Along the bottom of a robot's sludge nozzle, this part slides just above the culvert's floor and lifts the sludge into the mouth. It is welded to the lower edge of the mouth's frame and between two side plates, whose inner faces are 558 mm apart at the frame, spread by 6° each and run 250 mm forward; the nozzle's axis points 13° down at work, and the part should lie flat on the floor then. The head can press it down with 3.5 kN, it scrapes over concrete and grit, it should also brace the side plates against each other, and ten are made a year.

Lying flat on the floor means standing at 13° to the nozzle's axis, and the weld sets that angle, so the part itself is a plain flat plate. It is a trapezium that follows the spread of the side plates: 558 mm wide at the frame and 578 mm at its front edge. Welded along three sides, it ties the side plates together.

It reaches 100 mm forward, less than half the side plates' length. A longer lip would raise the bending at the frame in proportion. With 3.5 kN on the front edge the moment is 350 N m. On 560 mm of width and 8 mm of thickness that is about 59 MPa, even if the side plates carry nothing. The rest of the thickness is there to wear away on the concrete. S355 and one laser cut are enough, and a worn lip can be cut out and a new one welded in.

CAD program (build123d, mm):

```python
"""Nozzle lip."""

from math import cos, radians, tan
from build123d import *

WELD_GAP = 0.15
TILT_ANGLE = 13
BRACKET_T = 8
MOUTH_HALF = 285
WING_T = 6
WING_FLARE = 6
LIP_L = 100
CUT = Mode.SUBTRACT


def outline(points, holes=(), on=Plane.XY):
    """A polygon; a third number rounds that corner. Holes are (x, y, diameter)."""
    with BuildSketch(on) as sketch:
        Polygon(*[p[:2] for p in points], align=None)
        for x, y, r in (p for p in points if len(p) > 2):
            fillet(sketch.vertices().sort_by_distance((x, y, 0))[0], r)
        for x, y, d in holes:
            with Locations((x, y)):
                Circle(d / 2, mode=CUT)
    return sketch.sketch


root = MOUTH_HALF - WING_T - WELD_GAP
edge = root + LIP_L * cos(radians(TILT_ANGLE)) * tan(radians(WING_FLARE))
with BuildPart() as part:  # it ties the wings together
    extrude(outline([(0, -root), (LIP_L, -edge), (LIP_L, edge), (0, root)]), BRACKET_T)

result = part.part
```
